Conditioned air has to travel forward under a simulator's floor, from a distribution box to the cockpit grille. Six ducts are needed a year.

- Two vertical tubes, 244 outside and 240 inside, come down at x = −1,700 and x = 150. Both are 525 left of the centreline. Their lower ends will be cut to suit this duct.
- The space between frame beams and joists runs from z = 2,670 to 2,970.
- A girder's side face stands 375 left of the centreline, another at 1,025.
- Flow is 0.065 m³/s of clean, dry air.
- The cab shakes and accelerates, so the joints must stay tight without upkeep.

The duct continues the vertical tubes in the same size, 244 × 2. The air then moves at 0.065 / 0.045 = 1.4 m/s, slow enough to be quiet and to lose little pressure at sharp corners. That lets me use plain mitres instead of bought bends.

Both ends are sawn at 45°, with 1,850 between the two corners on the axis. Each vertical tube gets the matching cut, and one weld round the joint closes it for good.

With its axis at z = 2,827 the duct clears the frame beams by 35 and the joists by 21. It stands 28 from the nearer girder. At z = 2,847, the height of the main duct that feeds the distribution box, it would clear the joists by only 1. A welded frame is not true to 1 mm, and a duct that touches a joist would knock when the cab shakes.

I ask the designer of the vertical tubes to cut both 20 longer than the main duct's height would need. On the axis, the rear one is then 163 long from the distribution box down, and the front one 448 from the underside of the cockpit floor. The main duct's own tube to the box stays at 143, because the main duct has the tail skirt close under it and can't come down too.

There is no room to weld from outside beside the girder, nor in the upper corner between duct and vertical tube, which has the distribution box close above it at the rear and a joist close beside it at the front. That part of each joint is welded from inside, with the torch let down the open vertical tube, so the duct is set and welded before the floor goes on.

Steel tube of 2 mm welds to its neighbours and is painted afterwards.

The model, in FreeCAD:

```python
"""Cockpit duct. It runs forward along x, with z up; the origin is the rear corner on its axis, at the brief's x = -1700 and 525 left of the centreline."""

import math
import FreeCAD as App
import Part
from FreeCAD import Vector

DUCT_D = 244
DUCT_WALL = 2
RISER_X = -1700
COCKPIT_VENT = (150, 525)
TO_X = Vector(1, 0, 0)


def rod(d, x0, x1):
    return Part.makeCylinder(d / 2, x1 - x0, Vector(x0, 0, 0), TO_X)


def pipe(d, wall, length, start, end):
    tube = rod(d, -d, length + d).cut(rod(d - 2 * wall, -d, length + d))
    # side view between the sawn ends, taller and wider than the tube
    a = d * math.tan(math.radians(start))
    b = d * math.tan(math.radians(end))
    outline = Part.makePolygon([
        Vector(-a, -d, -d),
        Vector(length - b, -d, -d),
        Vector(length + b, -d, d),
        Vector(a, -d, d),
        Vector(-a, -d, -d),
    ])
    return tube.common(Part.Face(outline).extrude(Vector(0, 2 * d, 0)))


result = pipe(DUCT_D, DUCT_WALL, COCKPIT_VENT[0] - RISER_X, 45, -45)
Part.show(result)
```
